- Joins a gearmotor's shaft to a track sprocket on a small robot; 4,000 a year.
- Datum: the motor's mounting face; distances outward along the shaft, in mm.
- Shaft: 4 across, ends at 14.5 with a 0.5 chamfer; flat from 4 outward, 3.5 across.
- In the way near the motor: boss 7 across, up to 2.5; two screw heads 5.6 across, 17 apart, up to 4.4.
- Sprocket disc: inner face at 20.8, 2 thick, centre hole 8.2. Four M3 studs on a 10.5 x 12 rectangle come through it and reach 4 past that face toward the motor.
- The sprocket's distance from the motor must come right without measuring.
- Torque 0.09 N m rated, 0.4 N m stalled; side pull 19 N at 31.3.
- It comes off with a hand tool from below, through the gap between 2 and 11.3.

A stepped hub turned from 6061-T6 does the job in one piece. Its blind bore is 11.5 mm deep, so the hub is pushed on until the floor meets the shaft's end, and that puts the sprocket at 20.8 mm. The last 0.4 mm of the bore stays at the 3.9 mm drill size, since a reamer can't reach the floor; the shaft's chamfer fits into it.

An M3 set screw bears on the flat. It sits 9 mm from the motor's face, inside the access gap, with 4.4 mm of thread in the 12.8 mm barrel.

The first 2.5 mm is turned down to 10 mm, which runs between the motor's screw heads with 0.7 mm a side.

The flange is 22 mm across and 4.5 mm thick, enough for the studs' 4 mm. Its tapped holes just miss the barrel, so they go right through. An 8 mm pilot centres the disc; at 1.8 mm long it stays below the disc's far face.

The part in FreeCAD (millimetres):

```python
"""Drive hub. Z points outward along the shaft; z = 0 is the hub's end toward the motor, 3 mm out from the motor's mounting face."""

import math
import FreeCAD as App
import Part
from FreeCAD import Vector

WIDTH = 177.55
M3 = 3
SHEET = 2
WALL_IN = 37.5
TRACK_W = 40
TOOTH_X = 9.5
TRACK_X = (WIDTH - TRACK_W) / 2
SPACER_L = 2 * TOOTH_X - SHEET
INNER_DISC_X = TRACK_X - SPACER_L / 2 - SHEET
SPROCKET_BOLT_GRID = (10.5, 12)  # not square, so the sprocket's two toothed discs bolt together only with their teeth in line
HUB_D, HUB_NOSE, FLANGE_D, FLANGE_T, PILOT_D, PILOT_L = 12.8, (10, 2.5), 22, 4.5, 8, 1.8  # the nose runs between the motor's screws
SET_SCREW_AT = 6
FLAT_ANGLE = -90
LEAD_IN = 0.3
MOTOR_BOSS = (7, 2.5)
SHAFT_D = 4
SHAFT_L = 14.5
HUB_X = WALL_IN + MOTOR_BOSS[1] + 0.5
HUB_L, HUB_BORE_L = INNER_DISC_X - HUB_X, WALL_IN + SHAFT_L - HUB_X
HUB_DRILL, REAMER_SHORT = 3.9, 0.4


def polar(radius, angle):
    return radius * math.cos(math.radians(angle)), radius * math.sin(math.radians(angle))


hub = Part.makeCylinder(HUB_NOSE[0] / 2, HUB_NOSE[1]).multiFuse([
    Part.makeCylinder(HUB_D / 2, HUB_L - HUB_NOSE[1], Vector(0, 0, HUB_NOSE[1])),
    Part.makeCylinder(FLANGE_D / 2, FLANGE_T, Vector(0, 0, HUB_L - FLANGE_T)),
    Part.makeCylinder(PILOT_D / 2, PILOT_L, Vector(0, 0, HUB_L)),
]).removeSplitter()
hub = hub.cut(Part.makeCylinder(HUB_DRILL / 2, HUB_BORE_L))
hub = hub.cut(Part.makeCylinder(SHAFT_D / 2, HUB_BORE_L - REAMER_SHORT)).removeSplitter()

rims = [e for e in hub.Edges if isinstance(e.Curve, Part.Circle)]
hub = hub.makeChamfer(LEAD_IN, [
    e for e in rims
    if abs(e.Curve.Center.z) < 1e-4
    or abs(e.Curve.Center.z - HUB_L - PILOT_L) < 1e-4
    or abs(e.Curve.Radius - FLANGE_D / 2) < 1e-4
])

for x in (-SPROCKET_BOLT_GRID[0] / 2, SPROCKET_BOLT_GRID[0] / 2):
    for y in (-SPROCKET_BOLT_GRID[1] / 2, SPROCKET_BOLT_GRID[1] / 2):
        hub = hub.cut(Part.makeCylinder(M3 / 2, FLANGE_T, Vector(x, y, HUB_L - FLANGE_T)))
hub = hub.cut(Part.makeCylinder(M3 / 2, HUB_D, Vector(0, 0, SET_SCREW_AT), Vector(*polar(1, FLAT_ANGLE), 0)))

result = hub
Part.show(result)
```
